This block carries one end of a hand-turned worm that tilts a welding table. Two are used per machine, 1,200 a year. Take the worm's axis as datum.

A flanged bronze bush, 22 mm outside and 22 mm long behind its 28 mm flange, is pressed in. The block mounts on a flat steel upright 28.5 mm from the axis, with two 9 mm holes 12 mm either side of it, 46 mm along the worm from the point where it meshes. It must be able to shift slightly there, so that the fitter can set the mesh.

The block's inner face stands 35 mm along the worm from the mesh point. The toothed sector turns about an axis 85 mm away with a tip radius of 72.5 mm. On the side away from the upright, the cradle swings past 18 mm from the worm's axis. The worm thrusts with up to 910 N along its axis. Expect grease and grinding dust.

What matters is that the bush seat lies parallel to the mounting face, so both are milled in one set-up from an S235 block 40 × 45 × 22 mm. The 22 mm thickness supports the bush over its whole length.

Two M8 threads, 15 mm deep, enter the mounting face opposite the upright's 9 mm holes. The clearance there gives the shift for setting the mesh, and clamping friction then holds it. The thrust acts 28.5 mm off the face and makes 26 N m, small against two M8 screws.

Toward the sector the block reaches 20 mm from the worm's axis. Its nearest corner is then 73.8 mm from the sector's centre, 1.3 mm clear of the teeth. The nose stops at 16.5 mm, which leaves 1.5 mm to the cradle. The nose corners are bevelled 3 and 10 mm.

CAD program (CadQuery, mm):

```python
"""Worm block. The blocks are pushed into mesh and up to the worm's collars before their screws are tightened."""

import cadquery as cq

PITCH = {3: 0.5, 4: 0.7, 5: 0.8, 6: 1, 8: 1.25}
UPRIGHT_X = 154.5
WORM_X = 126
WORM_BUSH = 22
BLOCK_T = 22
BLOCK_H = 40
BLOCK_NOSE = 16.5
BLOCK_SCREWS = 12


def blind(d, depth, at):
    """The cutter of a blind tapped hole that runs from a point along -y and ends in the drill's point."""
    r = round(d - PITCH[d] + 0.01, 1) / 2
    drilled = depth + 1.6 * PITCH[d]
    return (
        cq.Workplane("XY", origin=at)
        .polyline([(0, 0), (d / 2, 0), (d / 2, -depth), (r, -depth), (r, -drilled), (0, -drilled - 0.36 * r)])
        .close()
        .revolve(360, (0, 0), (0, 1))
    )


BLOCK_FOOT = UPRIGHT_X - WORM_X

h = BLOCK_H / 2

result = (
    cq.Workplane("XY")
    .polyline([(-h, BLOCK_FOOT), (-h, 3 - BLOCK_NOSE), (3 - h, -BLOCK_NOSE), (h - 10, -BLOCK_NOSE), (h, 10 - BLOCK_NOSE), (h, BLOCK_FOOT)])
    .close()
    .extrude(BLOCK_T)
    .faces(">Z")
    .workplane(origin=(0, 0, BLOCK_T))
    .hole(WORM_BUSH)
    .faces(">Z")
    .edges("%CIRCLE")
    .chamfer(0.3)
)

for side in (-1, 1):
    result = result.cut(blind(8, 15, (side * BLOCK_SCREWS, BLOCK_FOOT, BLOCK_T / 2)))
```
